- Ties a wheel's spokes to its bearing, so that the wheel cannot rock. Two face each other in every wheel, and both must be the same piece.
- Datum: (0, 0) in a plane along the wheel's axis, with y outboard. All shafts cross this plane squarely.
- Cross axles from the bearing at (±8, 0), and a second pair at (±16, 0). All are to be gripped.
- In one position a cross-shaped spoke passes at (0, 8) and must run free.
- In the other position a spoke passes at (0, 16) and is to be gripped.
- Axles and spokes: 4.8 mm across, 1.8 mm arms.
- Thickness available: 4 mm, between spacers and the axles' ends.
- Load: up to 7 N along y at the spoke, reversing.
- 80,000 a year.

One plate has to serve both positions, so it carries every hole that either needs: cross holes at (±8, 0), (±16, 0) and (0, 16), and a round 4.9 mm hole at (0, 8) through which a spoke passes ungripped. There is also a round hole at the datum.

The outline is a five-hole base with a stem, all 7.4 mm wide. Webs of 10 mm radius fill the corners and stiffen the stem against the reversing push. Each web has a 2.6 mm eye.

At 3.9 mm it fits the gap. Full-length interference in a stiff plate would be hard to push on, so two opposite lands, 1 mm long at mid-thickness, do the gripping in each cross hole. ABS is rigid and takes 7 N easily. All holes run one way, so a two-plate injection mould is enough.

The part in CadQuery (millimetres):

```python
"""Triangle."""

from math import hypot
import cadquery as cq

PITCH = 8
PLAY = 0.1  # each element is this much short of its room at each face
BEAM_W = 7.4
BEAM_T = PITCH - 2 * PLAY
THIN_T = BEAM_T / 2
HOLE_D = 4.9
RECESS_D, RECESS_H = 6, 0.7  # counterbore for a pin's collar or lip
AXLE_D, AXLE_ARM = 4.8, 1.8
AXLE_PLAY, LAND_L, LAND_W = 0.06, 1, 0.8  # a cross hole clears its axle all round, but for two opposite lands
HAND_GRIP = 0.03
TRIANGLE_WEB = 10
TRIANGLE_EYE = 2.6


def turned(*points):
    """The solid of revolution about z through (radius, z) points."""
    return cq.Workplane("XZ").polyline(points).close().revolve(360, (0, 0, 0), (0, 1, 0))


def cross(play=0.0):
    """Section of the standard cross axle, or with play of its hole."""
    return (
        cq.Sketch()
        .rect(AXLE_D + 1, AXLE_ARM + play)
        .rect(AXLE_ARM + play, AXLE_D + 1)
        .circle((AXLE_D + play) / 2, mode="i")
        .clean()
    )


def axle_hole(length, short_at):
    """Cross hole from z = 0 up. Two lands pinch the arms that lie along x, only about z = short_at."""
    lands = (
        cq.Workplane("XY", origin=(0, 0, short_at - LAND_L / 2))
        .placeSketch(cq.Sketch().rect(AXLE_D + 1, LAND_W).circle((AXLE_D - HAND_GRIP) / 2, mode="s"))
        .extrude(LAND_L)
    )
    return cq.Workplane("XY").placeSketch(cross(AXLE_PLAY)).extrude(length).cut(lands)


def pin_hole(length):
    """Standard pin hole about z = 0, with its counterbores."""
    r, wide, end, step = HOLE_D / 2, RECESS_D / 2, length / 2, length / 2 - RECESS_H
    mouth = [(r, step - 0.3), (r + 0.04, step), (wide - 0.05, step), (wide + 0.02, end)]
    foot = [(x, -z) for x, z in reversed(mouth)]
    return turned((0, -end), *foot, *mouth, (0, end))


def row(count):
    return [(k - (count - 1) / 2) * PITCH for k in range(count)]


r, span = BEAM_W / 2, 2 * PITCH
upright = (
    cq.Workplane("XY")
    .center(0, span / 2 + 0.5)
    .slot2D(span - 1 + BEAM_W, BEAM_W, 90)
    .extrude(THIN_T / 2, both=True)
)
part = (
    cq.Workplane("XY")
    .slot2D(2 * span + BEAM_W, BEAM_W)
    .extrude(THIN_T / 2, both=True)
    .union(upright)
    .edges("|Z")
    .filter(lambda e: hypot(abs(e.Center().x) - r, e.Center().y - r) < 0.01)
    .fillet(TRIANGLE_WEB)
)

eyes = (
    cq.Workplane("XY")
    .pushPoints([(-r - 1, r + 1), (r + 1, r + 1)])
    .circle(TRIANGLE_EYE / 2)
    .extrude(THIN_T / 2, both=True)
)
part = part.cut(eyes)

pin = pin_hole(THIN_T)
for y in (0, PITCH):
    part = part.cut(pin.translate((0, y, 0)))

axle = axle_hole(THIN_T, THIN_T / 2)
for x, y in [(x, 0) for x in row(5) if x] + [(0, span)]:
    part = part.cut(axle.translate((x, y, -THIN_T / 2)))

result = part
```
